Water in this part cools the wall of an oil diffusion pump and the condenser drum beside it. Coordinates in mm, from the centre of the pump's base, z up.

- Wall: 76.1 diameter up to z 175, widening to 127 at z 247, where a 40 mm radius rounds the corner, then straight to z 283.5. Hot vapour strikes hardest at z 157 to 175.
- Drum: 42.4 diameter, 73 long, parallel to x, centred at (0, −96.5, 165.5), with a 14 mm riser through its middle.
- A 20 mm arm leaves the wall at z 131 towards −y.
- Two 6 mm water tubes in 9 mm sleeves leave the wall at z 270, 8.5 mm either side of a line at −48° from +x. One of them is the link, which feeds this part.
- A switch plate, 63 mm across, is welded to the two lowest turns at 9° from +x.
- Water enters from the link through a 6 mm tube joint at (1, −81, 268), heading 156° from +x. It leaves towards +x through a compression fitting for 6 mm tube, 15 mm deep.
- 4 bar, 42 l/h at 20 °C, up to 450 W.
- The tube bender grips a 9.5 mm straight between tight bends.
- Needed: 400 a year.

One length of 6 × 0.6 mm 304L tube serves body and drum, so there is no joint between them. It is CNC bent, then brazed on. The 4.8 mm bore carries 42 l/h at 0.64 m/s, and 4 bar gives 0.4 × 6 / 1.2 = 2 MPa.

The lowest turn is centred at z 144.2 and passes just above the arm. Three close turns run from z 144 to 193, past the zone where the vapour strikes hardest; about one turn lies in the zone itself. The rest climb the cone with mostly 24 to 31 mm between them, nearly seven turns in all. On the lower wall the centre line runs at radius 41.1 mm, which leaves 0.05 mm for braze.

The tightest bends are 12 mm, two tube diameters. At two places in the close turns a tight bend between two 9.5 mm straights lets the bender grip again. The tube stands off the wall there, and some cooling is lost.

Two loops, 30.5 mm either side of the riser, cool the drum towards its ends.

CAD program (CadQuery, mm):

```python
"""Cooling coil."""

from math import asin, atan2, ceil, cos, degrees, hypot, radians, sin, sqrt, tan, tau
import cadquery as cq

BRAZE_GAP = 0.05
BULGE_R = 63.5
CONE_Z, BULGE_Z, BULGE_BLEND = 175, 247, 40
TUBE_D = 76.1
TUBE_R = TUBE_D / 2
DRUM_Y = -96.5
DRUM_Z = 165.5
DRUM_D = 42.4
PIPE_D = 6
PIPE_WALL = 0.6
PIPE_BEND = 12
CLAMP_L = 9.5  # the bender's straight between tight bends
COIL_R, COIL_Z = TUBE_R + BRAZE_GAP + PIPE_D / 2, 144.2
CLAMP_BEND = 2 * degrees(atan2(CLAMP_L, COIL_R - PIPE_BEND))
CLOSE_TURNS = [(220, COIL_R, 1, 0),
               (239, COIL_R, 18.5, CLAMP_L), (CLAMP_BEND, PIPE_BEND, 5, CLAMP_L),  # clamped anew behind the switch plate
               (275, COIL_R, 20, 0),
               (127, 42.2, 19, CLAMP_L), (34.9, PIPE_BEND, 5, CLAMP_L),  # and again on the far side
               (35, 45.4, 23, 0), (90, 45.2, 32, 0), (35, 48, 32, 0)]
OPEN_BEARING, OPEN_HEIGHTS = 0, [201, 207, 212.5, 217, 225, 231, 237, 245.5, 254, 261, 268, 275.5, 280, 281, 281]
LIFT_R, LIFT_ANGLE, LIFT_RUN, LIFT_BEND, LIFT_END = 71, 52, 16, 20, 13  # the upper end lifts off and crosses to the link
LOOP_X, LOOP_R = 30.5, DRUM_D / 2 + BRAZE_GAP + PIPE_D / 2
LOOP_END, OUTLET_X, OUTLET_Y = 115, 101.5, DRUM_Y + CLAMP_L + PIPE_BEND
PORT_Z, PORT_BEARING, PORT_PITCH = 270, -48, 17
SLEEVE_GAP = 1
LINK_TILT, LINK_STUB, LINK_BENDS, LINK_END = 2, 16, [(PIPE_BEND, 104), (40, 52)], 7
PORTS = cq.Location((0, 0, PORT_Z), (0, 0, 1), PORT_BEARING)


def polar(r, bearing, z=0):
    return cq.Vector(r * cos(radians(bearing)), r * sin(radians(bearing)), z)


CONE_SLOPE = (BULGE_R - TUBE_R) / (BULGE_Z - CONE_Z)


def two_arcs(a, a_way, b, b_way):
    """Two tangent bends that lead from a to b, each end with its heading."""
    chord, both, spread = b - a, a_way + b_way, 2 * (1 - a_way.dot(b_way))
    reach = chord.dot(chord) / (chord.dot(both) + sqrt(chord.dot(both) ** 2 + spread * chord.dot(chord)))
    first = cq.Edge.makeTangentArc(a, a_way, (a + b + (a_way - b_way) * reach) * 0.5)
    return [first, cq.Edge.makeTangentArc(first.endPoint(), first.tangentAt(1), b)]


def rounded(points, radius):
    """Straight runs from point to point, with a bend at each inner one."""
    edges, start = [], points[0]
    for a, corner, b in zip(points, points[1:], points[2:]):
        way, onward = (corner - a).normalized(), (b - corner).normalized()
        cut = radius * tan(way.getAngle(onward) / 2)
        bend_start, bend_end = corner - way * cut, corner + onward * cut
        edges += [cq.Edge.makeLine(start, bend_start), cq.Edge.makeTangentArc(bend_start, way, bend_end)]
        start = bend_end
    return edges + [cq.Edge.makeLine(start, points[-1])]


def on_cone(quarters):
    """The middle of the tube where it lies on the cone or its bulge, so many quarter turns into the open turns."""
    k = min(int(quarters), len(OPEN_HEIGHTS) - 2)
    z = OPEN_HEIGHTS[k] + (quarters - k) * (OPEN_HEIGHTS[k + 1] - OPEN_HEIGHTS[k])
    off, secant = COIL_R - TUBE_R, hypot(1, CONE_SLOPE)
    under = max(BULGE_Z + BULGE_BLEND * (secant - 1) / CONE_SLOPE - z, 0)
    if under < (BULGE_BLEND + off) * CONE_SLOPE / secant:
        r = BULGE_R - BULGE_BLEND + sqrt((BULGE_BLEND + off) ** 2 - under ** 2)
    else:
        r = TUBE_R + (z - CONE_Z) * CONE_SLOPE + off * secant
    return polar(r, OPEN_BEARING + 90 * quarters, z)


def past_link(gap):
    """The point so far beyond the end of the link, in line with it."""
    point, heading = cq.Vector(BULGE_R + LINK_STUB, 0, 0), 0
    for radius, angle in LINK_BENDS:
        point = point + polar(radius, heading + 90 - angle) - polar(radius, heading + 90)
        heading -= angle
    point = point + polar(LINK_END + gap, heading)
    place = PORTS * cq.Location((0, -PORT_PITCH / 2, 0), (1, 0, 0), LINK_TILT)
    return cq.Vector((place * cq.Location(point)).toTuple()[0])


def coil_turns():
    """The arcs of the close turns, and those of the open turns."""
    point, bearing = polar(COIL_R, -90, COIL_Z), -90
    close = []
    for angle, radius, pitch, straight in CLOSE_TURNS:
        centre, steps = point - polar(radius, bearing), ceil(angle / 50)
        helix = [(centre + polar(radius, bearing + a, pitch * a / 360), polar(radius, bearing + a + 90, pitch / tau).normalized())
                 for a in (angle * k / steps for k in range(steps + 1))]
        if close and close[-1][0] == point:
            helix[0] = point, (close.pop()[1] + helix[0][1]).normalized()
        close += helix
        bearing += angle
        point = helix[-1][0] + polar(straight, bearing + 90)
    close[0] = close[0][0], cq.Vector(1, 0, 0)
    wide = [helix[-1], *((on_cone(k), (on_cone(k + 0.01) - on_cone(k - 0.01)).normalized()) for k in range(len(OPEN_HEIGHTS)))]
    return [[arc for a, b in zip(run, run[1:]) for arc in two_arcs(*a, *b)] for run in (close, wide)]


def coil_path():
    """From the outlet tail round both ends of the drum, then up the body to the link."""
    def loop(x, angle):
        return cq.Vector(x, DRUM_Y + LOOP_R * sin(radians(angle)), DRUM_Z - LOOP_R * cos(radians(angle)))

    turns, low = sum(coil_turns(), []), DRUM_Z - LOOP_R
    foot = turns[0].startPoint()
    corner = foot - cq.Vector(LOOP_X, 0, 0)
    dy, dz = corner.y - DRUM_Y, corner.z - DRUM_Z
    rise = degrees(atan2(dz, dy) + asin(LOOP_R / hypot(dy, dz)))
    right, left = loop(LOOP_X, LOOP_END), loop(-LOOP_X, LOOP_END)
    drop = cq.Vector(0, -cos(radians(LOOP_END)), -sin(radians(LOOP_END))) * (CLAMP_L + PIPE_BEND)
    top = turns[-1].endPoint()
    lift = cq.Edge.makeTangentArc(top, turns[-1].tangentAt(1),
                                  top + cq.Vector(LIFT_R, 0, 0) - polar(LIFT_R, LIFT_ANGLE))
    lift_top = lift.endPoint()
    return [
        *rounded([cq.Vector(OUTLET_X, OUTLET_Y, low), cq.Vector(LOOP_X, OUTLET_Y, low), loop(LOOP_X, 0)], PIPE_BEND),
        cq.Edge.makeThreePointArc(loop(LOOP_X, 0), loop(LOOP_X, 180), right),
        *rounded([right, right + drop, left + drop, left], PIPE_BEND),
        cq.Edge.makeThreePointArc(left, loop(-LOOP_X, 180), loop(-LOOP_X, rise)),
        *rounded([loop(-LOOP_X, rise), corner, foot], PIPE_BEND),
        *turns,
        lift,
        *rounded([lift_top, lift_top + lift.tangentAt(1) * LIFT_RUN, past_link(LIFT_END), past_link(SLEEVE_GAP)], LIFT_BEND),
    ]


lengths = []
for edge in coil_path():
    start, way = edge.startPoint(), edge.tangentAt(0)
    plane = cq.Plane(start, None, way)
    ring = cq.Workplane(plane).circle(PIPE_D / 2).circle(PIPE_D / 2 - PIPE_WALL)
    if edge.geomType() == "LINE":
        part = ring.extrude(edge.Length())
    else:
        centre = edge.arcCenter()
        axis = (start - centre).cross(way).normalized()
        part = ring.revolve(degrees(edge.Length() / edge.radius()),
                            plane.toLocalCoords(centre), plane.toLocalCoords(centre + axis))
    lengths.append(part.solids().val())

result = cq.Workplane(obj=lengths[0].fuse(*lengths[1:], glue=True, tol=1e-4))
```
